Design the lower cover of a sliding aluminium body. It keeps dirt out of two cylinder ends and holds two felt wipers in; 1,200 a year.

Positions count from the piston rod's axis. The body's face is 43 mm wide from y -34.5 to -10.5, and 55 mm wide from there to y 14, with 10 mm radii at the back corners. Cylinder mouths, 18 mm wide, lie at y 0 and y -23; a circlip sits 1.5 mm inside each. Guide rods of 12 mm pass through at x ±19.5, y 0, each with a felt ring 14 mm across behind the cover. The 5 mm piston rod passes at the origin. The rods must not be touched.

The body has M3 threads at x ±12.5, y -30 and x ±14, y 8.8. Retracted, its face stops 9 mm above a fixed block, and the cover must stay clear of that block. No air pressure acts here. +5 to +60 °C, with oil and grease about.

No air pressure reaches this cover, so it can be plastic. At this volume a moulding gives the stepped outline, spigots and countersinks in one shot. PA6-GF30 suits the grease and the 60 °C.

The plate is 4 mm thick and follows the body's outline, which leaves 5 mm to the block. Four countersunk M3 screws sink 0.2 mm below its face. Two round spigots, 17.7 mm across, locate it in the cylinder mouths. They are 1.2 mm high, so they stop 0.3 mm short of the circlips.

Inside each spigot the plate is cored 2 mm deep, which leaves a 2 mm floor. That is too deep for even walls: the plate around it is 4 mm thick, so it cools later and can pull the cover out of flat. Before the tool is cut, the coring must be changed to end level with the face on the body, which leaves 4 mm there too. The rods pass with 0.3 mm all round, through holes of 12.6 and 5.6 mm. The 12.6 mm holes are narrower than the 14 mm felts and so hold them in.

The tool parts at the face on the body. With 1° of draft on its outline and pockets, and no undercuts, it needs no slides.

CAD program (FreeCAD, mm):

```python
"""Bottom plate."""

import math
import FreeCAD as App
import Part
from FreeCAD import Vector

FRONT_W, REAR_W = 43, 55
FRONT_Y, STEP_Y, BACK_Y = -34.5, -10.5, 14
JAW_Y = -23  # axis of the front cylinder mouth
GUIDE_X = 19.5
DRAFT, CORING_FLOOR_R = 1, 0.7  # of the mouldings
M3_CLEAR = 3.4
GUIDE_D, ROD_D = 12, 5
FRONT_R, STEP_R, BACK_R = 0.8, 1.5, 10
PLATE_SCREWS = [(side * x, y) for x, y in ((12.5, -30), (14, 8.8)) for side in (-1, 1)]
PLATE_T = 4
RING_D = 17.7
RING_H = 1.2
CORING_D = 14.6
CORING_DEPTH = 2
ROD_GAP, CSK_D, CSK_SUNK = 0.6, 6.72, 0.2
GUIDES = [(-GUIDE_X, 0), (GUIDE_X, 0)]


def rounded(corners, z):
    """A closed outline through (x, y, corner radius), all corners square."""
    points = [Vector(x, y, z) for x, y, r in corners]
    count = len(points)
    arcs = []
    for i, p in enumerate(points):
        r = corners[i][2]
        a = (points[i - 1] - p).normalize()
        b = (points[(i + 1) % count] - p).normalize()
        arcs.append((p + a * r, p + (a + b) * (r * (1 - math.sqrt(0.5))), p + b * r))
    edges = []
    for i, arc in enumerate(arcs):
        edges.append(Part.Arc(*arc).toShape())
        edges.append(Part.LineSegment(arc[2], arcs[(i + 1) % count][0]).toShape())
    return Part.Wire(edges)


def mirrored(half):
    """The corners of a symmetric outline, from those of its right half."""
    return half + [(-x, y, r) for x, y, r in reversed(half)]


def turned(section):
    """A solid of revolution about z through (diameter, z)."""
    points = [Vector(d / 2, 0, z) for d, z in section]
    face = Part.Face(Part.makePolygon(points + points[:1]))
    return face.revolve(Vector(0, 0, 0), Vector(0, 0, 1), 360)


def coring(d, start, end):
    """A drafted round pocket with a rounded floor."""
    depth = start - end
    floor_r = d / 2 - depth * math.tan(math.radians(DRAFT))
    core = Part.makeCone(d / 2, floor_r, depth, Vector(0, 0, start), Vector(0, 0, -1))
    floor_edges = [e for e in core.Edges if abs(e.CenterOfMass.z - end) < 0.01]
    return core.makeFillet(CORING_FLOOR_R, floor_edges)


def body_corners(inset=0):
    """The right half of the body outline, moved inwards by the inset."""
    return [
        (FRONT_W / 2 - inset, FRONT_Y + inset, FRONT_R - inset),
        (FRONT_W / 2 - inset, STEP_Y + inset, STEP_R + inset),  # inner corner
        (REAR_W / 2 - inset, STEP_Y + inset, STEP_R - inset),
        (REAR_W / 2 - inset, BACK_Y - inset, BACK_R - inset),
    ]


def plate_skin():
    """The bottom plate as seen from below; z = 0 is the face on the body."""
    inset = PLATE_T * math.tan(math.radians(DRAFT))
    slab = Part.makeLoft([
        rounded(mirrored(body_corners()), 0),
        rounded(mirrored(body_corners(inset)), -PLATE_T),
    ], True, True)
    sunk = turned([(0, 0), (M3_CLEAR, 0), (M3_CLEAR, (CSK_D - M3_CLEAR) / 2 + CSK_SUNK - PLATE_T), (CSK_D + 2 * CSK_SUNK, -PLATE_T), (0, -PLATE_T)])
    holes = [sunk.translated(Vector(x, y, 0)) for x, y in PLATE_SCREWS]
    for x, y in GUIDES:
        holes.append(Part.makeCylinder((GUIDE_D + ROD_GAP) / 2, PLATE_T, Vector(x, y, -PLATE_T)))
    holes.append(Part.makeCylinder((ROD_D + ROD_GAP) / 2, PLATE_T, Vector(0, 0, -PLATE_T)))
    return slab.cut(holes)


skin, pocket = plate_skin(), coring(CORING_D, RING_H, -CORING_DEPTH)
centres = [Vector(0, 0, 0), Vector(0, JAW_Y, 0)]
# spigots in both counterbores
plate = skin.fuse([Part.makeCylinder(RING_D / 2, RING_H, c) for c in centres]).removeSplitter()
plate = plate.cut([pocket.translated(c) for c in centres])

result = plate.removeSplitter()
Part.show(result)
```
